A 15 kV elbow needs an earthed skin for its cable leg, which also takes over from the cable's own screen. Distances are down the cable axis from the bushing axis.

- Upper neighbour: the bend's skin, with a conical seat 49.4 mm across at 38.5 mm and 46.4 at 28.5. The joint must conduct and keep out water.
- Cable: 17.6 to 20.8 mm over its insulation, with a conductive screen outside that.
- A live sleeve, 22 mm across at its end, stops at 99 mm. It needs at least 6 mm of insulation round it and about 60 mm of insulated cable surface beyond it.
- Insulating rubber is injected into the finished skin from the side.
- A 14 AWG (1.6 mm) drain wire must be attached.
- Entrance no further than 210 mm.
- 95 kV impulse; submerged service.
- Quantity: 100,000 a year.

Where the cable's screen stops, the field would crowd at its edge. The inside therefore opens as a cone at 14 degrees, leaving the 16 mm bore on a 10 mm radius at about 160 mm. Below that the bore grips the screen down to 184 mm. It is 9% smaller than the thinnest cable insulation, so it seals by stretch.

Carbon-filled EPDM conducts and stretches. It is injected on two cores that meet at the narrow end of the cone, so each draws towards its own wide end.

The wall is about 3.2 mm along the sleeve. The outside follows the cone down to 29 mm across, which saves rubber. The top is a tapered spigot, 10 mm long and 1 mm larger in diameter than its seat, for a tight cemented lap.

A 5 mm port opens on a flat boss for the injection. The drain wire goes through a 2.5 mm hole in a tab 8.5 mm thick.

CAD program (build123d, mm):

```python
"""Leg shield. The earthed skin of the cable leg. Its entrance grips the cable's own screen."""

from functools import cache
from math import radians, tan
from build123d import *

WALL = 3.2
RIM_R, LINE = 1, 0.3  # LINE: the height of a mould line
INNER_R = 4
DRAFT = tan(radians(0.6))
SEAM_Y, SEAM_R = -38.5, 26
LAP = 10
LAP_STEP = 0.8
RAMP = 6
CONE_Y, CONE_R = -111, 23
NECK_Y, NECK_R, NECK_BLEND = -145, 14.5, 12
END_Y, LEAD_IN = -184, 1
BORE_R = 8  # seals with 10 to 30% of stretch on cable insulation of 17.6 to 20.8
BOSS_Y, BOSS_X, BOSS_R = -62, -29.5, 14
STEP_X, STEP_R, STEP_BLEND = -26.5, 16, 2
PORT_R = 2.5  # the insulation is injected here
TAB_X, TAB_Y, TAB_T, TAB_R = 29, -132.5, 8.5, 5
TAB_HOLE_AT, TAB_HOLE_D = (22, -126.5), 2.5  # for a 14 AWG drain wire
GRIP = 0.2  # the squeeze on the lug's head in the live sleeve, above this part's top
STRESS_CONE_Y, FLARE_L, FLARE_R = -159, 3, 10  # the cone leaves the bore on a radius
LUG_D, LUG_TOP, LUG_CHAMFER = 5 / 8 * IN, 10, 2
PAD_Y = -11
WELD_Y = -22


def outline(*corners):
    """A face in XY through corners (x, y), or (x, y, radius) where they are rounded."""
    with BuildSketch() as sketch:
        with BuildLine():
            Polyline([corner[:2] for corner in corners], close=True)
        make_face()
        for x, y, radius in (corner for corner in corners if len(corner) == 3):
            fillet(sketch.vertices().sort_by_distance((x, y, 0))[0], radius)
    return sketch.sketch


def rounded_pad(face, thickness):
    with BuildPart() as pad:
        extrude(face, thickness / 2, both=True)
        fillet(pad.faces().filter_by(Axis.Z).edges(), RIM_R)
    return pad.part


def lap(tight=0):
    """The leg shield's spigot; or, so much smaller, its seat in the head shield."""
    with BuildPart() as cone:
        revolve(outline((0, SEAM_Y), (SEAM_R - LAP_STEP - tight, SEAM_Y),
                        (SEAM_R - WALL + LAP_STEP + DRAFT * LAP - tight, SEAM_Y + LAP), (0, SEAM_Y + LAP)), Axis.Y)
    return cone.part


@cache
def leg_form():
    """The outside of the leg shield: sleeve, cone, cable entrance, boss, spigot and grounding tab."""
    with BuildPart() as form:
        revolve(outline((0, END_Y), (NECK_R, END_Y, RIM_R), (NECK_R, NECK_Y, NECK_BLEND), (CONE_R + LINE, CONE_Y), (CONE_R, CONE_Y),
                        (SEAM_R, SEAM_Y), (0, SEAM_Y)), Axis.Y)
        add(boss(STEP_R, 2 * BOSS_X))
        fillet(form.edges().filter_by(GeomType.BSPLINE), STEP_BLEND)
        split(bisect_by=Plane.YZ.offset(STEP_X))
        add(boss(BOSS_R, BOSS_X))
        add(lap())
        add(rounded_pad(outline((NECK_R, TAB_Y - 3), (TAB_X, TAB_Y, TAB_R), (CONE_R - LINE, CONE_Y), (NECK_R, CONE_Y)), TAB_T))
        with Locations(TAB_HOLE_AT):
            Hole(TAB_HOLE_D / 2)
    return form.part


@cache
def leg_room():
    """The insulation's room in the leg shield, from the stress cone up to a ramp in the bend's skin, above this part's top."""
    r, top = SEAM_R - WALL, SEAM_Y + LAP
    with BuildPart() as room:
        revolve(outline((0, STRESS_CONE_Y - FLARE_L), (BORE_R, STRESS_CONE_Y - FLARE_L), (BORE_R, STRESS_CONE_Y, FLARE_R),
                        (CONE_R - WALL, CONE_Y, NECK_BLEND), (r, SEAM_Y), (r + DRAFT * LAP, top),
                        (r - INNER_R, top + RAMP), (0, top + RAMP)), Axis.Y)
    return room.part


@cache
def cable_way():
    """The room for cable and lug, from the entrance to the end of the lug's pocket in the live sleeve, above this part's top."""
    with BuildPart() as room:
        revolve(outline((0, END_Y), (BORE_R + LEAD_IN, END_Y), (BORE_R, END_Y + 2 * LEAD_IN), (BORE_R, WELD_Y),
                        (LUG_D / 2 - GRIP, PAD_Y), (LUG_D / 2 - GRIP, LUG_TOP, LUG_CHAMFER), (0, LUG_TOP)), Axis.Y)
    return room.part


def boss(r, x):
    """A round on the boss's axis, out to x."""
    with BuildPart() as stud:
        with BuildSketch(Plane.YZ), Locations((BOSS_Y, 0)):
            Circle(r)
        extrude(amount=x)
    return stud.part


with BuildPart() as shield:
    add(leg_form())
    for hollow in (leg_room(), cable_way(), boss(PORT_R, BOSS_X)):
        add(hollow, mode=Mode.SUBTRACT)

result = shield.part
```
